This pin passes the squeeze of a caulking gun's trigger to its drive plate. It crosses two aluminium cheeks, each 4 mm thick, 13 mm apart and 21 mm over the outside, through 6.1 mm holes. Between them it pushes the middle of a hardened steel foot, 11 mm wide, with up to 1,500 N, and rubs on it at every squeeze.

It must not turn in the cheek on the side from which it enters. On the other side a DIN 471 circlip for a 6 mm shaft, 0.7 mm thick, holds it; leave 0.5 mm of play over the cheeks. The bench has a small press and circlip pliers. Sites are wet and dusty. 100,000 a year.

With the cheeks holding it at their middles, the pin bends under 750 N x 5.75 mm = 4.3 Nm. At 6 mm diameter that is about 200 MPa, easy for hardened 23MnB4. Hardening is needed anyway, because the foot rubs on it.

Cold heading makes the 9 x 2 mm head without cutting. Under it a knurl, 6.2 mm across and 4 mm long, bites into the first cheek's 6.1 mm hole. The rest of the shank is 6 mm, so it slides through the far cheek and only the last 4 mm need the press.

The circlip's groove starts 21.5 mm under the head, which gives the 0.5 mm of play. It is 0.8 mm wide and 5.7 mm in diameter, with 1.5 mm of pin left beyond it to back the clip. The pin is blackened.

CAD program (CadQuery, mm):

```python
"""Drive pin."""

import cadquery as cq

TRIGGER_HALF = 10.5
CHEEKS = 2 * TRIGGER_HALF + 0.5
PIN_D = 6
PIN_END = 1.5
PIN_HEAD_D, PIN_HEAD_H = 9, 2
KNURL_D, KNURL_L = 6.2, 4  # under the head; it keeps the pin from turning in the first cheek
GROOVE_D = 5.7
GROOVE_W = 0.8


def pin_profile(grip):
    """(r, z) of a pin as headed; z runs from under the head."""
    head, shank, tip, edge = PIN_HEAD_D / 2, PIN_D / 2, grip + GROOVE_W + PIN_END, 0.5
    return [(0, -PIN_HEAD_H), (head - edge, -PIN_HEAD_H), (head, edge - PIN_HEAD_H), (head, 0),
            (KNURL_D / 2, 0), (KNURL_D / 2, KNURL_L - edge), (shank, KNURL_L), (shank, tip - edge), (shank - edge, tip), (0, tip)]


grip = CHEEKS

groove = (
    cq.Workplane("XY", origin=(0, 0, grip))
    .circle(PIN_HEAD_D / 2)
    .circle(GROOVE_D / 2)
    .extrude(GROOVE_W)
)

pin = (
    cq.Workplane("XZ")
    .polyline(pin_profile(grip))
    .close()
    .revolve(360, (0, 0, 0), (0, 1, 0))
    .cut(groove)
)

result = pin
```
